Design the rear wall of a thermostat head. Seen from the front, x runs right from the middle, z up from the head's underside, in mm.

- Base: M3 threads at x ±30, z 41.
- Hood: slots 1.35 high and 12.5 deep run forward from z 203, rising 6°. They hold the hood down. Someone may lift the whole bath by it, empty: 108 N.
- Side covers: 111 apart inside, with this wall between them; M3 screws from behind, x ±48.5, z 56 and 186.
- Snap-in units for 1 mm sheet: inlet 27.5 x 31.5 at (24, 178); switch 13.2 x 19.4 at (-26, 178).
- Circuit board, 7 in front: z 62 to 158, M3 screws at x ±45, z 67 and 153. Its upper half carries mains. A pen must reach its button at (14, 89).
- Heat sink, outside: 80 x 60 about z 126, M3 threads at x ±26, z 101 and 151. A 5 W triac, 15 wide, lies on it at x 26, z 121 to 141.

Air must enter. Mains earth connects here. 2,000 a year.

Inlet, switch, circuit board and heat sink are all fixed to this wall, so it is one flat sheet with a single fold, laser-cut from stainless 304. The snap-in units set the thickness: 1 mm.

The top folds forward into a 12 mm tongue that enters the hood's slots. A lift by the hood bends the plate most where inlet, switch, stud and nut holes leave about 56 mm of width: 108 x 12 / (56 x 1² / 6) = 139 MPa, below the steel's yield of about 205.

A window of 20 x 30 mm lets the triac lie directly on the heat sink, since stainless conducts heat poorly. The sink covers the window from outside.

Air slots are 2.5 mm wide, too narrow for a finger. Eleven face the board's lower half and three lie above the board, so none opens onto its mains side.

Holes of 4.2 mm take pressed-in nuts for the covers and standoffs for the board, so nobody has to hold a nut behind. A 4 mm hole takes the earth stud, and a 3 mm one the pen.

CAD program (build123d, mm):

```python
"""Back plate. Carries inlet, switch, power board and heat sink; its tongue holds the hood down"""

from build123d import *

SHEET = 1.0
PLATE = 1.2
CLEAR = {3: 3.4, 4: 4.5}
CLINCH = {3: 4.2, 4: 5.4}  # holes for self-clinching nuts and standoffs
BASE_X = 55.5
BASE_REAR = 63
REAR_X, REAR_TOP, REAR_TONGUE = BASE_X - PLATE, 203, 12
COVER_Z = 30
REAR_SCREWS = [(-30, 41), (30, 41)]
COVER_SCREW_X, COVER_SCREW_ZS = 48.5, (56, 186)
VENT_W, VENT_PITCH = 2.5, 7
VENTS = [((0, 68), 11, 28), ((-7, 168), 3, 14)]  # middle, number, length; none faces the board's mains side
INLET_AT, INLET_HOLE = (24, 178), (27.5, 31.5)
SWITCH_AT = (-26, 178)
SWITCH_HOLE = (13.2, 19.4)
PANEL_EARTH = (-4, 188)
FACE_TILT = 6
FACE = Plane(Pos(0, -67, 94) * Rot(90 - FACE_TILT, 0, 0))
POWER_BOARD_Z = 110
POWER_SCREWS = [(x, y) for x in (-45, 45) for y in (-43, 43)]
RESET_AT, RESET_HOLE = (14, -21), 3  # the cut-out's reset button is pressed with a pen through the back plate
TRIAC_AT = (26, 26.5)
TRIAC_WINDOW = (20, 30)
SINK_Z, SINK_SCREWS = 126, [(x, y) for x in (-26, 26) for y in (-25, 25)]


def strip(points, t, radii={}):
    """Section of a folded sheet: one face runs through the points and the metal lies to its left.
    Inside radii are one thickness, except at the corners named in radii."""
    face = [Vector(p) for p in points]
    left = [(b - a).normalized().rotate(Axis.Z, 90) for a, b in zip(face, face[1:])]
    back = [p + (a + b) * (t / (1 + a.dot(b))) for p, a, b in zip(face, [left[0], *left], [*left, left[-1]])]
    with BuildSketch() as section:
        Polygon(*face, *back[::-1], align=None)
        for k in range(1, len(face) - 1):
            inside, outside = (back[k], face[k]) if left[k - 1].cross(left[k]).Z > 0 else (face[k], back[k])
            fillet(section.vertices().sort_by_distance(inside)[0], radii.get(k, t))
            fillet(section.vertices().sort_by_distance(outside)[0], radii.get(k, t) + t)
    return section.sketch


top = Vector(BASE_REAR + SHEET, REAR_TOP)
with BuildPart() as plate:
    with BuildSketch(Plane.YZ):
        add(strip([(top.X, COVER_Z), top, top + Vector(FACE.z_dir.Y, FACE.z_dir.Z) * REAR_TONGUE], SHEET))
    extrude(amount=REAR_X, both=True)
    with BuildSketch(Plane.XZ.offset(-top.X)):
        for places, d in ((REAR_SCREWS, CLEAR[3]), ([PANEL_EARTH], 4), ([(x, y + SINK_Z) for x, y in SINK_SCREWS], CLEAR[3]),
                          ([(x, y + POWER_BOARD_Z) for x, y in POWER_SCREWS], CLINCH[3]),
                          ([(RESET_AT[0], RESET_AT[1] + POWER_BOARD_Z)], RESET_HOLE),
                          ([(s * COVER_SCREW_X, z) for s in (-1, 1) for z in COVER_SCREW_ZS], CLINCH[3])):
            with Locations(places):
                Circle(d / 2)
        for at, size in ((INLET_AT, INLET_HOLE), (SWITCH_AT, SWITCH_HOLE)):
            with Locations(at):
                Rectangle(*size)
        with Locations((TRIAC_AT[0], POWER_BOARD_Z + TRIAC_AT[1] - 8.5)):
            RectangleRounded(*TRIAC_WINDOW, 2)
        for at, count, length in VENTS:
            with Locations(at), GridLocations(VENT_PITCH, 0, count, 1):
                SlotOverall(length, VENT_W, rotation=90)
    extrude(amount=SHEET, mode=Mode.SUBTRACT)

result = plate.part
```
